Design the drip tray in the base of a wafer polisher. It carries the wet equipment and catches leaks. Positions are (x, y) in mm from the platen's axis, x right, y rearward.

- Must hold a whole 10 l slurry charge, pH 10 to 11.
- Room: side plates at x ±347.7, door at y −338, rear panel at y 850.
- Rests on two 76.2 mm wide beams at y −195 and 805, with M5 threads at x ±330.
- Waste tube, 38.1 mm diameter, at (313, −281).
- The slurry tank, 430 × 230 mm with walls and floor 4 mm thick, stands loose in the tray and is lifted out forward. Its pump draws from 12 mm above the tank's floor.
- M4 fixings, as centre and spacing: pump (−211, −70), 96×80; waste valve (−307, −25), 60×0; level switch (−40, −85), 32×0; leak sensor (30, −60), 32×0; cooler (−190, 245), 100×40; valve stand (−205, 420.35), 44×203.3; air bracket (−200, 631), 40×26.
- Single M4 clip screws: (−317, 180), (−284, 180), (−317, 410), (−230, 760).
- 40 a year.

A full slurry charge of 10 l has to stay in the tray even if the waste tube is blocked. Between the side plates there is room for an inside of about 1170 × 690 mm, so a rim 14 mm deep holds 11.3 l while the tray is empty. The tank takes up 1.4 l of that and the other equipment about 0.3 l, which leaves 9.6 l around them. If the tank itself leaks, slurry also stays inside it up to the tray's level, 422 × 222 × 10 mm or 0.9 l, so there is room for 10.5 l. If a hose leaks, the pump leaves 12 mm in the tank, or 1.1 l, and only 8.9 l gets out. A rim this low is also easy to lift the tank over.

The tray is 1.9 mm 304 stainless sheet, which stands alkaline slurry without a coating that could chip. It is laser cut and folded up on four sides, which needs no special tool at 40 a year. The corners are welded shut.

It clears the side plates by 1 mm a side and the door by 8 mm.

An M4 thread cut in 1.9 mm sheet would have fewer than three turns. The 26 equipment holes are therefore 5.4 mm, for pressed-in nuts. Four 5.5 mm holes take the screws into the beams. All screws are set in sealant, since each hole lies below the leak's level.

The model, in CadQuery:

```python
"""Floor pan."""

import math
import cadquery as cq

HALF_W = 375
FRONT, REAR = -360, 850
SHEET = 1.9  # the inner bend radius is one thickness
SKIN_IN = HALF_W - SHEET
CHEEK = 25.4
CHEEK_IN = SKIN_IN - CHEEK
DOOR_ROOM = 25  # from the door's face to the side plates' edge
FRAME_FRONT = FRONT + DOOR_ROOM
FRAME_REAR = REAR - SHEET
FOOT_BEAM_Y = (-195, 805)
FLOOR_SCREW_X = (-330, 330)
DRAIN_AT = (281, -281)
DRAIN_D = 38.1
PAN_DEPTH = 14
WASTE_X = 32
WASTE_AT = (DRAIN_AT[0] + WASTE_X, DRAIN_AT[1])
PUMP_AT = (-211, -120)
PUMP_SCREWS = [(x, y) for x in (-48, 48) for y in (10, 90)]
COOLER_AT = (-190, 245)
COOLER_SCREWS = [(x, y) for x in (-50, 50) for y in (-20, 20)]
WASTE_VALVE_AT = (-307, -25)
WASTE_VALVE_SCREWS = [(-30, 0), (30, 0)]
STAND_X = -205
STAND_Y = (335.7, 505)
STAND_SCREWS = [(STAND_X + x, y) for x in (-22, 22) for y in (STAND_Y[0] - 17, STAND_Y[1] + 17)]
AIR_UNIT_AT = (-200, 680)
AIR_BRACKET_SCREWS = [(AIR_UNIT_AT[0] + x, AIR_UNIT_AT[1] + y) for x in (-20, 20) for y in (-36, -62)]
FLOOR_CLIPS_AT, AIR_CLIP_AT = [(-330, 180), (-297, 180), (-330, 410)], (-230, 772)
LEVEL_SWITCH_AT, LEAK_SENSOR_AT, LEVEL_SWITCH_SCREWS = (-40, -85), (30, -60), [(-16, 0), (16, 0)]
CLINCH_HOLE = 5.4  # for an M4 clinch nut
CLEAR = {4: 4.5, 5: 5.5, 6: 6.6, 8: 9, 10: 11, 12: 13.5, 16: 17.5}
CLIP_SCREW_OUT = 8


def polar(radius, angle):
    return radius * math.cos(math.radians(angle)), radius * math.sin(math.radians(angle))


def shifted(points, by):
    return [(u + by[0], v + by[1]) for u, v in points]


def clip_screw(diameter, middle=(0, 0), angle=0):
    """The screw of a P-clip whose tab points that way."""
    return shifted([polar(diameter / 2 + CLIP_SCREW_OUT, angle)], middle)[0]


def folded(workplane, start, end):
    """Section of a sheet bent up at both ends."""
    return (
        workplane.moveTo(start, lip)
        .lineTo(start, bend)
        .tangentArcPoint((bend, -bend))
        .lineTo(end - bend, 0)
        .tangentArcPoint((bend, bend))
        .lineTo(end, lip)
        .lineTo(end - SHEET, lip)
        .lineTo(end - SHEET, bend)
        .tangentArcPoint((-SHEET, -SHEET))
        .lineTo(start + bend, SHEET)
        .tangentArcPoint((-SHEET, SHEET))
        .lineTo(start + SHEET, lip)
        .close()
    )


def holes(places, diameter):
    return cq.Workplane("XY").pushPoints(places).circle(diameter / 2).extrude(SHEET)


def floor_clip_screws():
    return [*[clip_screw(10, at) for at in FLOOR_CLIPS_AT], clip_screw(8, AIR_CLIP_AT, -90)]


def pan_nuts():
    return [*shifted(PUMP_SCREWS, PUMP_AT), *shifted(WASTE_VALVE_SCREWS, WASTE_VALVE_AT), *shifted(LEVEL_SWITCH_SCREWS, LEVEL_SWITCH_AT),
            *shifted(LEVEL_SWITCH_SCREWS, LEAK_SENSOR_AT), *shifted(COOLER_SCREWS, COOLER_AT), *STAND_SCREWS, *AIR_BRACKET_SCREWS, *floor_clip_screws()]


rear, front, side, lip, bend = FRAME_REAR - 4, FRAME_FRONT + 5, CHEEK_IN - 1, SHEET + PAN_DEPTH, 2 * SHEET
lengthwise = folded(cq.Workplane("YZ"), front, rear).extrude(side - bend, both=True)
crosswise = folded(cq.Workplane("XZ", origin=(0, rear - bend, 0)), -side, side).extrude(rear - front - 2 * bend)

result = (
    lengthwise.union(crosswise)
    .cut(holes([(x, y) for x in FLOOR_SCREW_X for y in FOOT_BEAM_Y], CLEAR[5]))
    .cut(holes(pan_nuts(), CLINCH_HOLE))
    .cut(holes([WASTE_AT], DRAIN_D))
)
```
